**Lower half of an arm clamp, spraying drone, 1,800 a year**

Each of six tubular arms is gripped at its root by two half clamps between two plates. This half lies on the lower plate and sets where the arm points.

Datum: a point on the tube's axis, x outward along the arm.
- Tube: 40 mm across, from x = -24 outward. A 3.1 mm slot in its underside ends round x = -19.5; something must sit in it so that the rotor stands upright.
- Lower plate: 3 mm thick, top face 23 mm under the axis. Holes: for M4 at x = -16 and 17, y = ±15; for M3 at x = -19.5, y = 0; for 3 mm dowels at x = 0, y = ±15.
- Upper half clamp: holes for M4 screws at x = -16 and 17, y = ±25.5. The halves must not touch when tight.
- Load: 150 N of thrust, 724 mm out.
- Room: 56 mm along the tube, 66 mm across.

The thrust gives 150 x 0.724 = 109 N m at the clamp. Over a 50 mm grip the reactions stand about 33 mm apart, so the two outer screws share 3.3 kN, or 1.7 kN each. Their M4 threads run through the full 9.5 mm of the ears, more than twice the screw's diameter.

Everything but the holes is one constant section, so I saw the saddle from a 6063-T6 extrusion and drill it in a jig. The section has a 40 mm groove, a 43 mm back that lies flat on the plate and ears 60 mm across. It stops 0.5 mm short of the tube's axis, which leaves a 1 mm gap for tightening.

Under the tube the wall is 3 mm. The M3 hole goes right through it, and the screw's end enters the tube's slot.

Two dowel holes, 2.99 mm for a press fit, fix the arm's direction. The four plate screws only have to clamp.

CAD program (OpenSCAD, mm):

```openscad
// Root saddle, drawn upside down: the tube's axis is at z = 0, and +z points down to the lower plate.

$fn = 96;
eps = 0.01;

TUBE_D = 40;
CLAMP_H = 23;
CLAMP_W = 60;
CLAMP_GAP = 1;
CLAMP_BACK = 43;
CLAMP_EAR = 10;
CLAMP_R = 101;
CLAMP_L = 50;
CLAMP_FILLET = 0.6;
CLAMP_BOLTS = [for (x = [-16, 17], y = [-25.5, 25.5]) [x, y]];
CLAMP_HOLES = [for (x = [-16, 17], y = [-15, 15]) [x, y]];
CLAMP_DOWELS = [[0, -15], [0, 15]];
DOWEL_SEAT = 2.99;
DOWEL_DEPTH = 5;
TUBE_START = 77;
KEY_L = 4.5;
STOP_X = TUBE_START + KEY_L - CLAMP_R;

// Cutters for holes that go down from each place.
module bores(places, diameter, depth) {
    for (p = places)
        translate([p[0], p[1], -depth])
            cylinder(d = diameter, h = depth + eps);
}

// The extruded half clamp, about the tube's axis.
module clamp_section() {
    // outer corners
    offset(r = CLAMP_FILLET) offset(delta = -CLAMP_FILLET)
        difference() {
            // inner corners, between the back and the ears
            offset(r = -CLAMP_FILLET) offset(delta = CLAMP_FILLET)
                union() {
                    translate([-CLAMP_BACK / 2, CLAMP_GAP / 2])
                        square([CLAMP_BACK, CLAMP_H - CLAMP_GAP / 2]);
                    translate([-CLAMP_W / 2, CLAMP_GAP / 2])
                        square([CLAMP_W, CLAMP_EAR - CLAMP_GAP / 2]);
                }
            circle(d = TUBE_D, $fn = 192);
        }
}

module half_clamp(hole, lone_x) {
    difference() {
        rotate([90, 0, 90])
            linear_extrude(CLAMP_L, center = true)
                clamp_section();
        translate([0, 0, CLAMP_EAR]) bores(CLAMP_BOLTS, hole, CLAMP_EAR);
        translate([0, 0, CLAMP_H]) {
            bores(CLAMP_HOLES, 4, 14);
            bores([[lone_x, 0]], 3, 6);
        }
    }
}

difference() {
    half_clamp(4, STOP_X);
    translate([0, 0, CLAMP_H])
        bores(CLAMP_DOWELS, DOWEL_SEAT, DOWEL_DEPTH + 1.5);
}
```
